Both driven wheels of a toy rover share this axle, which turns in two fixed ABS bosses, whose holes are 5.0 mm wide at the outer end and 5.4 mm at the inner, and reach from 20.0 to 36.7 mm on either side of the middle plane. The wheels, 35 mm across with 4 mm hexagon sockets 7.5 mm deep, have their inner faces at 37 mm and touch the floor at 45 mm; two 14-tooth gears with 7.6 mm hubs sit between 12 and 19.5 mm, must line up tooth for tooth and are pushed on from the ends by a child. It runs dry at 40 rpm and must survive 15 N at one wheel's tread with the gears held. Make 100,000 a year.

The twisted wheel decides the material. At the root of the 4 mm hexagon, 15 N gives 22 MPa in torsion and 18 MPa in bending, about 42 MPa combined. That is close to the yield of ABS but well inside acetal's, and acetal also runs dry in ABS bosses.

The journals are 4.75 mm, with 0.25 mm of play where the holes are tightest. The gear seats are 6 mm rounds with two flats 5 mm apart, so the gears slide over the journals first. With an even number of teeth, either of the two possible positions gives the same tooth line. Collars of 7 mm stop the gears at 12 mm.

The axle is moulded in one piece, 89 mm long, and parted along its length. Collars, keys and journals come out of a plain two-part tool.

CAD program (build123d, mm):

```python
"""Rear axle."""

import math
from build123d import *

RIB_DRAFT = 0.6
PLAY = 0.25
LEAD_IN = 0.3
REAR_WHEEL_X = 37
AXLE_D = 5
GEAR_KEY = 5  # across the flats of the coarse gears' keys
AXLE_KEY_D = 6  # the axle's keys are round with two flats: either way on, its twin pinions stand tooth for tooth
WHEEL_KEY, KEY_L = 4, 7.5  # a hexagon that bottoms in the wheel and bears 15 N at its rim
COLLAR_D, COLLAR_T = 7, 1.2
COARSE_X = 12
COARSE_W = 7.5


def winding(points):
    return 1 if sum(a[0] * b[1] - a[1] * b[0] for a, b in zip(points, points[1:] + points[:1])) > 0 else -1


def outline(points):
    with BuildSketch() as sketch:
        Polygon(*points[::winding(points)], align=None)
    return sketch.sketch


def discs(d, *centres):
    with BuildSketch() as sketch:
        with Locations(*(centres or [(0, 0)])):
            Circle(d / 2)
    return sketch.sketch


def hexagon(across_flats):
    with BuildSketch() as sketch:
        RegularPolygon(across_flats / 2, 6, major_radius=False)
    return sketch.sketch


def slope(length, draft=RIB_DRAFT):
    return abs(length) * math.tan(math.radians(draft))


def stack(sections, mode=Mode.ADD, at=Location()):
    """A ruled loft through (height, sketch) pairs."""
    return loft([sketch.face().moved(at * Pos(0, 0, z)) for z, sketch in sections], ruled=True, mode=mode)


def turned(section, at=(0, 0), mode=Mode.ADD, way=Location()):
    """Revolves (radius, height) points about the Z axis through at."""
    place = Pos(Vector(at)) * way
    return revolve(outline(section).face().moved(place * Rot(90, 0, 0)), Axis.Z.located(place), mode=mode)


def hexagons(rows):
    return [(z, hexagon(size)) for z, size in rows]


def hex_key(across_flats, z0, z1, at=Location()):
    """A drafted hexagon from z0, with a lead-in at z1."""
    neck = z1 - math.copysign(LEAD_IN, z1 - z0)
    tip = across_flats - 2 * slope(neck - z0)
    stack(hexagons([(z0, across_flats), (neck, tip), (z1, tip - 0.4)]), at=at)


def two_flats(d, across_flats):
    """A round with two flats, which face along X."""
    with BuildSketch() as sketch:
        Circle(d / 2)
        Rectangle(across_flats, d + 1, mode=Mode.INTERSECT)
    return sketch.sketch


def axle_key(more=0.0):
    return two_flats(AXLE_KEY_D + more, GEAR_KEY + more)


def gear_shaft(end, d, waist, key):
    """A shaft along X, of the section waist, with a collar, a key and a journal at each side. key gives the key's outline, grown by so much."""
    collar, r, neck = COARSE_X - COLLAR_T, (d - PLAY) / 2, COARSE_W - LEAD_IN
    with BuildPart() as shaft:
        for s in (-1, 1):
            way = Rot(0, 90 * s, 0)
            extrude(waist.face().moved(way), collar)
            turned([(0, collar), (COLLAR_D / 2, collar), (COLLAR_D / 2, COARSE_X), (0, COARSE_X)], way=way)
            stack([(0, key(0)), (neck, key(0)), (COARSE_W, key(d - PLAY - GEAR_KEY - 0.1))], at=way * Pos(0, 0, COARSE_X))
            turned([(0, COARSE_X), (r, COARSE_X), (r, end - LEAD_IN), (r - 0.2, end), (0, end)], way=way)
    return shaft.part


with BuildPart() as axle:
    add(gear_shaft(REAR_WHEEL_X, AXLE_D, discs(AXLE_D - PLAY), axle_key))
    for s in (-1, 1):
        hex_key(WHEEL_KEY, REAR_WHEEL_X, REAR_WHEEL_X + KEY_L, Rot(0, 90 * s, 0) * Rot(0, 0, 30))

result = axle.part
```
